Spacers are wanted between the frame of a small rover and the instrument deck above it.

- They hold the two facing surfaces 106.5 mm apart; all five in a rover must match, or the deck will warp.
- Frame plate and deck are both 3.04 mm thick, with 6.6 mm holes on the spacer's axis. An M6 x 16 button screw comes through each. At one corner an M6 rod enters 14 mm from above instead.
- Load: 700 N down in a bump, which an off-centre load may put mostly on one, and up to 60 N sideways on each.
- A battery bracket passes 16 mm from the spacer's axis when it is drawn out.
- Outdoors, dry weather.
- 125 a year.

A plain round bar does this with the least work: 6061-T6, 15.875 mm across, sawn, faced to 106.5 mm and tapped at both ends. Facing on the lathe gives the matched lengths and square ends that keep the deck flat.

The sideways load matters more than the 700 N down, which is little for such a bar. Held at both ends, a post bends with 60 x 106.5/2 = 3.2 N m. Its end face resists this over a 7.4 mm radius, so the screw must clamp with about 430 N, which is easy for M6. The passing bracket still clears the post by 8 mm.

Both threads are M6 and 16 mm deep, with 4 mm more of tap drill below. The screws reach 13 mm in and the rod 14, so neither bottoms, and any post fits any corner either way up. The ends have 0.5 mm chamfers.

CAD program (CadQuery, mm):

```python
"""Post."""

import cadquery as cq

M6, M6_DRILL, TAP_RUN_OUT = 6, 5, 4
CHAMFER = 0.5
POST_D, POST_L, POST_THREAD = 15.875, 106.5, 16

# A blind M6 hole in each end, with its tap drill.
result = (
    cq.Workplane("XY")
    .circle(POST_D / 2)
    .extrude(POST_L)
    .edges("%CIRCLE")
    .chamfer(CHAMFER)
    .faces(">Z")
    .workplane()
    .cboreHole(M6_DRILL, M6, POST_THREAD, POST_THREAD + TAP_RUN_OUT)
    .faces("<Z")
    .workplane()
    .cboreHole(M6_DRILL, M6, POST_THREAD, POST_THREAD + TAP_RUN_OUT)
)
```
